A sprung latch bolt locks a cargo door by entering a plate on the door's rib. Design that plate.

Datum: the bolt's axis, on the rib's face; X is the way the door moves as it opens.

- Bolt: 10 mm across. Thrown, its tip reaches 5 mm past the rib's face. It is bevelled at 30° on the side that the closing door meets.
- Latch nose: 16 mm across, ends 4 mm short of the rib's face. The latch can be shifted 1.5 mm each way on its screws.
- Rib: 4 mm aluminium, with M4 nuts at X 2, Y ±15 and a 16 mm hole round the bolt. Its edge lies at X −13.

The door shuts by being pushed, which has to drive the bolt back. Shut and pulled at its edge, it loads the bolt with up to 250 N. Seals need it held without slack. Rain gets here. Quantity 50 a year.

The plate gets two working faces: a hole that holds the bolt and a lip that pushes it back.

The hole is 14 mm, set 1.9 mm toward opening. Its holding edge then stands 0.1 mm from the bolt, so the door has almost no slack, while the other side leaves 3.9 mm for the bolt to find its way in. The plate's screw holes alone let it stray by more than 0.1 mm, so once the plate is screwed fast, the latch is shifted until the bolt just drops in and the shut door sits tight.

The lip is bent 30° away from the latch, the same angle as the bolt's bevel, so face meets face. At that angle it would take a friction of about 0.6 to jam the bolt. The lip is 20 mm long and falls about 10 mm, more than the 7 mm by which the thrown bolt passes the plate's face, so it always catches the tip.

I use 2 mm 304, since the bolt would scrape any coating off. It leaves 2 mm to the latch's nose. The plate is laser-cut, bent once and tumbled.

CAD program (OpenSCAD, mm):

```openscad
// Strike plate. Its lip lies square to the door's way and at the angle of the bolt's bevel,
// so that face meets face; the door opens along x.

$fn = 96;

CLEAR = 4.5;  // M4, ISO 273 medium
BOLT_D = 10;
STRIKE_D = 14;
STRIKE_T = 2;
STRIKE_EDGE = 14;
STRIKE_LIP = [20, 20];  // width, length
STRIKE_ANGLE = 30;
STRIKE_SCREWS = [[2, -15], [2, 15]];
STRIKE_HOLE = [(STRIKE_D - BOLT_D) / 2 - 0.1, 0];

BEND_R = STRIKE_T;  // inside radius
LIP_CORNER = 5;
STEPS = 24;  // facets of a drawn arc
eps = 0.01;

function unit(v) = v / norm(v);

// The points of a convex corner at p, between its neighbours a and b, counterclockwise.
function corner(a, p, b, r) =
    r == 0 ? [p] :
    let (
        u = unit(a - p),
        v = unit(b - p),
        half_angle = acos(u * v) / 2,
        centre = p + unit(u + v) * r / sin(half_angle),
        first = p + u * r / tan(half_angle) - centre,
        from = atan2(first.y, first.x),
        turn = 180 - 2 * half_angle
    )
    [for (i = [0 : STEPS])
        let (a = from + turn * i / STEPS)
        centre + r * [cos(a), sin(a)]];

// A convex polygon; the third number rounds that corner.
module outline(points) {
    n = len(points);
    xy = [for (p = points) [p[0], p[1]]];
    polygon([for (i = [0 : n - 1])
        each corner(xy[(i + n - 1) % n], xy[i], xy[(i + 1) % n], points[i][2])]);
}

// Round holes through the plate.
module holes(places, d) {
    for (p = places)
        translate([p.x, p.y, -eps])
            cylinder(d = d, h = STRIKE_T + 2 * eps);
}

module plate() {
    x = STRIKE_SCREWS[1].x;
    y = STRIKE_SCREWS[1].y;
    half = [
        [-STRIKE_EDGE, STRIKE_LIP[0] / 2, 0],
        [x - 5, y + 7, 4],
        [x + 11, y + 7, 6]
    ];
    linear_extrude(STRIKE_T)
        outline([
            for (p = half) [p[0], -p[1], p[2]],
            for (i = [2 : -1 : 0]) half[i]
        ]);
}

// The bend's section around its axis, running a little into the flats at both ends.
module bend() {
    inner = BEND_R;
    outer = BEND_R + STRIKE_T;
    on = eps * [-cos(STRIKE_ANGLE), -sin(STRIKE_ANGLE)];
    end = [-sin(STRIKE_ANGLE), cos(STRIKE_ANGLE)];
    rotate([90, 0, 0])
        linear_extrude(STRIKE_LIP[0], center = true)
            polygon([
                [eps, outer],
                for (i = [0 : STEPS])
                    let (a = STRIKE_ANGLE * i / STEPS)
                    outer * [-sin(a), cos(a)],
                outer * end + on,
                inner * end + on,
                for (i = [STEPS : -1 : 0])
                    let (a = STRIKE_ANGLE * i / STEPS)
                    inner * [-sin(a), cos(a)],
                [eps, inner]
            ]);
}

// A bend and a rectangular flat beyond it.
module lip() {
    w = STRIKE_LIP[0] / 2;
    length = STRIKE_LIP[1];
    translate([-STRIKE_EDGE, 0, -BEND_R]) {
        bend();
        rotate([0, -STRIKE_ANGLE, 0])
            translate([0, 0, BEND_R])
                rotate([0, 0, 90])
                    linear_extrude(STRIKE_T)
                        outline([
                            [w, 0, 0],
                            [w, length, LIP_CORNER],
                            [-w, length, LIP_CORNER],
                            [-w, 0, 0]
                        ]);
    }
}

difference() {
    union() {
        plate();
        lip();
    }
    holes([STRIKE_HOLE], STRIKE_D);
    holes(STRIKE_SCREWS, CLEAR);
}
```
